- Last stop for a robot's folding elbow: a crank inside the upper arm runs against a rubber buffer on this part.
- Datum: the arm's middle plane, between two aluminium side plates whose inner faces stand at ±40 mm.
- Each plate has a blind seat, 10 mm across and 4 mm deep, on a common axis 35 mm from the crank's axis.
- The buffer is a polyurethane bush, 10 mm bore, 16 mm outside and 10 mm long, centred at +31.5 mm and glued to this part there.
- The crank's peak torque of 93 N m gives 2.7 kN there. When the buffer is pressed flat, the crank, which reaches in to +20 mm, also lies on the metal beside it.
- The plates are closed over it during assembly.
- 300 a year.

The buffer's bore and the seats both ask for 10 mm, so this is a plain round rod, ground to 9.96 mm.

The load sits 10.5 mm from the middle of one seat on a span of 84 mm. The bending moment is 2,660 × 10.5 × 73.5 / 84 = 24 N m, or about 250 MPa in a 10 mm section. C45 carries that; common stainless bar would be at its yield. With the buffer pressed flat, part of the load moves inward and the stress rises, so that case is to be tested.

The rod is 87.6 mm long. It enters both seats and keeps 0.2 mm at each end, so it never holds the plates apart. The closed seats trap it without a thread or a screw head outside. The nearer seat takes 2.3 kN on about 3.4 mm of depth, some 70 MPa on the aluminium.

Both ends are chamfered, to find the second seat blind as the arm is closed. The surface is blackened.

The model, in build123d:

```python
"""Stop rod."""

from functools import cache
from build123d import *

SLIP = 0.02  # off the shaft
LEAD_IN = 0.4
UPPER_IN = 40
ROD_BUFFER = (10, 16, 10)
STOP_ROD_SEAT = 4


def turned(*corners):
    """Half section of a round piece through corners (diameter, z) or (diameter, z, chamfer)."""
    points, outline = [Vector(c[0] / 2, c[1]) for c in corners], []
    for k, corner in enumerate(corners):
        neighbours = (points[k - 1], points[(k + 1) % len(points)])
        outline += [points[k] + (n - points[k]).normalized() * corner[2] for n in neighbours] if len(corner) > 2 else [points[k]]
    with BuildSketch(Plane.XZ) as sketch:
        with BuildLine():
            Polyline(*outline, close=True)
        make_face()
    return sketch.sketch


@cache
def make_stop_rod():
    """It sits in a blind seat in each upper plate."""
    d, half = ROD_BUFFER[0] - 2 * SLIP, UPPER_IN + STOP_ROD_SEAT - 0.2
    with BuildPart() as rod:
        revolve(turned((0, -half), (d, -half, LEAD_IN), (d, half, LEAD_IN), (0, half)))
    return rod.part


result = make_stop_rod()
```
